Everything in a laser emitter stands on its bed. Positions are x from the left end, y from the beam, plus toward the rear flank, z from the underside. A cabinet holds the bed with M10 screws at x 50 and 556, y ±75. An optical rail of about 10 kg stands on pillars with M8 screws at (230, ±24) and (778, 0). M4 screws hold an igniter at (630 ±52, −69), a beam dump at (791 ±42, −69) and a plug box at (985, ±42); an M6 earth stud sits at (50, −20). End pieces close x 0 and x 1,044, and the front one, which must be located exactly, hangs another 13 kg centred 210 mm further out. A sheet cover, 216 mm wide inside, is screwed to the rear flank with M4 at x 60, 368, 676 and 984, z 30, and an M12 sensor watches it at x 930, z 42. Twelve a year, indoors.

The load hangs far beyond the last cabinet screws, so the bed must be stiff in bending and still have a flat floor. A channel does both. No stock channel has this section, so it is extruded to order in aluminium, 219.4 mm wide with 14 mm walls. An extrusion this wide can stray by more than the 0.6 mm that the cover leaves, so 2 mm is milled off each flank, to 215.4 over all. It is sawn to length, its ends are milled square, and the holes are made in a jig.

The section is 215.4 mm wide, 0.6 less than the cover, and 60 mm high, 12 mm thick throughout. The walls raise the second moment from 31,000 mm⁴ for a bare floor to 970,000. The front load puts 128 × 0.698 = 89 N m on the section at x 556: 89,000 × 44.8 / 970,000 = 4 MPa. It lowers the front end by about 0.2 mm.

Twelve millimetres also gives the floor and walls enough depth for their threads. Each end has four M6 threads in the walls. The front end adds two 5 mm dowel holes at z 51, which locate the front piece.

The part in FreeCAD (millimetres):

```python
"""Bed."""

from math import radians, tan

import FreeCAD as App
import Part
from FreeCAD import Vector

X, Y, Z = Vector(1, 0, 0), Vector(0, 1, 0), Vector(0, 0, 1)


def grid(us, vs):
    """All pairs; a single number stands for plus and minus itself."""
    both = lambda v: (-v, v) if isinstance(v, (int, float)) else v
    return [(u, v) for u in both(us) for v in both(vs)]


PITCH = {3: 0.5, 4: 0.7, 5: 0.8, 6: 1, 8: 1.25, 10: 1.5, 12: 1.75}
CLEAR = {3: 3.4, 4: 4.5, 5: 5.5, 6: 6.6, 8: 9, 10: 11, 12: 13}
TUBE = 30
CAB_W = 606
BEARER_W = 40
CASE_L = 1044
CASE_W = 220
CASE_T = 2
BED_W, BED_H, BED_T = CASE_W - 2 * CASE_T - 0.6, 60, 12
BED_BOLTS = grid((TUBE + BEARER_W / 2, CAB_W - TUBE - BEARER_W / 2), 75)
BED_WALL_Y = (BED_W - BED_T) / 2
CAP_SCREWS, FRONT_SCREWS, FRONT_DOWELS = grid(BED_WALL_Y, (22, 48)), grid(BED_WALL_Y, (12, 34)), grid(BED_WALL_Y, [51])
CASE_SCREWS = grid((60, 368, 676, 984), [30])
MOUNTS = [(230, -24), (230, 24), (778, 0)]
CHAMBER_X = 410
FLAG_X = 860
FLAG_SKEW = 22.5
AISLE_Y = -69  # between the optical rail and the bed's wall at minus y
BEAM_DUMP_AT, BEAM_DUMP_FEET = (FLAG_X + AISLE_Y / tan(radians(2 * FLAG_SKEW)), AISLE_Y), grid(42, [0])
IGNITER_AT, IGNITER_FEET, TERMINAL_X, TERMINAL_FEET = (CHAMBER_X + 220, AISLE_Y), grid(52, [0]), 985, grid([0], 42)
COVER_SENSOR_AT = (930, 42)  # in the bed's rear wall, facing the cover's skirt
BED_EARTH_AT = (50, -20)


def shifted(spots, centres):
    return [(u + a, v + b) for a, b in centres for u, v in spots]


def top(z, spots):
    """Points on a level face, each with its outward direction; side() and face() are the same for faces square to x and to y."""
    return [(Vector(u, v, z), Z) for u, v in spots]


def side(x, spots, way=1):
    return [(Vector(x, u, v), X * way) for u, v in spots]


def face(y, spots):
    return [(Vector(u, y, v), Y) for u, v in spots]


def outline(points):
    return Part.Face(Part.makePolygon(points + points[:1]))


def turned(profile, places):
    """Revolves (diameter, z) points about z."""
    solid = outline([Vector(d / 2, 0, z) for d, z in profile]).revolve(Vector(0, 0, 0), Z, 360)
    return [solid.transformed(App.Placement(p, App.Rotation(Z, way)).toMatrix()) for p, way in places]


def drill(d, places, depth):
    return [Part.makeCylinder(d / 2, depth, p, way * -1) for p, way in places]


def tap(m, places, depth):
    """A blind thread, drilled three pitches deeper."""
    core, floor = m - PITCH[m], -depth - 3 * PITCH[m]
    return turned([(0, 0), (m, 0), (m, -depth), (core, -depth), (core, floor), (0, floor - 0.18 * core)], places)


BED_SECTION = [Vector(0, s * y, z) for s in (1, -1) for y, z in [(BED_W / 2, 0), (BED_W / 2, BED_H), (BED_W / 2 - BED_T, BED_H), (BED_W / 2 - BED_T, BED_T)][::s]]

part = outline(BED_SECTION).extrude(X * CASE_L)
holes = drill(CLEAR[10], top(BED_T, BED_BOLTS), BED_T)
holes += drill(8, top(BED_T, MOUNTS), BED_T)
holes += drill(6, top(BED_T, [BED_EARTH_AT]), BED_T)
holes += tap(4, top(BED_T, shifted(IGNITER_FEET, [IGNITER_AT]) + shifted(BEAM_DUMP_FEET, [BEAM_DUMP_AT]) + shifted(TERMINAL_FEET, [(TERMINAL_X, 0)])), 8.2)
holes += tap(6, side(0, CAP_SCREWS, -1) + side(CASE_L, FRONT_SCREWS), 14)
holes += drill(5, side(CASE_L, FRONT_DOWELS), 13)
holes += drill(4, face(BED_W / 2, CASE_SCREWS), BED_T)
holes += drill(12, face(BED_W / 2, [COVER_SENSOR_AT]), BED_T)

result = part.cut(holes)
Part.show(result)
```
